This is one upright side of the magnetic gasket round a cabinet door; 3,000 a year. It seals the door's plastic lining against a flat steel frame, and its magnet holds the door shut.

The datum is the gasket's middle line on the lining. The frame is 14 mm away when the door is shut, and neither face is perfectly flat. The door's edge is 13 mm outward of the line. At both ends the piece is joined at a right angle to a top or bottom piece of the same section; the corner points of the middle lines are 772 mm apart.

The magnet is a flexible strip, 9 × 3 mm, pushed in from the end. An aluminium bar, 8 mm wide, centred 13 mm inward of the line, presses the gasket to 1.2 mm. Its 2.9 mm screws are 280 mm above the piece's middle, and 20 and 320 mm below it. Wiped with ethanol.

The section is the same along its whole length, so it is extruded in soft TPE, sawn and drilled. TPE can also be welded at the corners, which keeps the ring unbroken.

The section does three jobs. A flange, 1.5 mm thick, reaches 18 mm inward of the middle line and goes under the bar, which squeezes it by 0.3 mm. A pocket, 9.4 × 3.2 mm, holds the magnet behind a 1 mm skin, close to the steel. Between them are two thin folded walls round a hollow. They stretch or fold, so the magnet can follow a frame that isn't quite flat. The free height is 14 mm, the same as the gap.

The pocket is 0.4 mm wider and 0.2 mm deeper than the strip. Soft TPE grips, so in a pocket of exactly the strip's size, with no play, a strip this long is likely to jam on its way in. The play is taken from the pocket's side walls and floor, which keep 1.1 and 0.8 mm, and not from the skin.

The ends are mitred at 45° through the corner points, 772 mm apart on the middle line and 788 mm along the outer edge. Three 3.2 mm holes in the flange pass the bar's screws.

CAD program (build123d, mm):

```python
"""Seal left. From the piece's middle, x runs down the door, y outward, and z from the lining to the frame."""

from build123d import *

D = 560
DOOR_Z = 475
DOOR_Y = 576
GRIP_SCREW_Z = (-300, 0, 300)
SEAL_Z = 495
SEAL_H = 772
SEAL_W = 16
SEAL_SCREW = 13
LINER_T = 2
LINER_Y = DOOR_Y - LINER_T
SIDES = (-1, 1)


def holes(places, d, depth=4):
    with Locations(*places):
        Hole(d / 2, depth)


length = SEAL_H
screws = [SEAL_Z - DOOR_Z - v for v in GRIP_SCREW_Z]

half, height = SEAL_W / 2, LINER_Y - D
outside, inside = [(half, 2.5), (5.2, 5), (7, 7.5), (5.8, 9.5), (5.8, height)], [(half - 1, 1.5), (half - 1, 2.1), (4, 4.9), (5.9, 7.5), (5, height - 5)]
with BuildPart() as seal:
    with BuildSketch(Plane.YZ):
        Polygon((-half - 10, 0), (half, 0), *outside, *[(-u, v) for u, v in outside[::-1]], (-half, 1.5), (-half - 10, 1.5), align=None)
        Polygon(*inside, *[(-u, v) for u, v in inside[::-1]], align=None, mode=Mode.SUBTRACT)
        with Locations((0, height - 2.6)):
            Rectangle(9.4, 3.2, mode=Mode.SUBTRACT)  # play for the magnet, 9 x 3
    extrude(amount=length / 2 + half, both=True)
    for s in SIDES:
        split(bisect_by=Plane((s * length / 2, 0, 0), z_dir=(-s, 1, 0)))
    holes([Pos(u, -SEAL_SCREW) for u in screws], 3.2)

result = seal.part
```
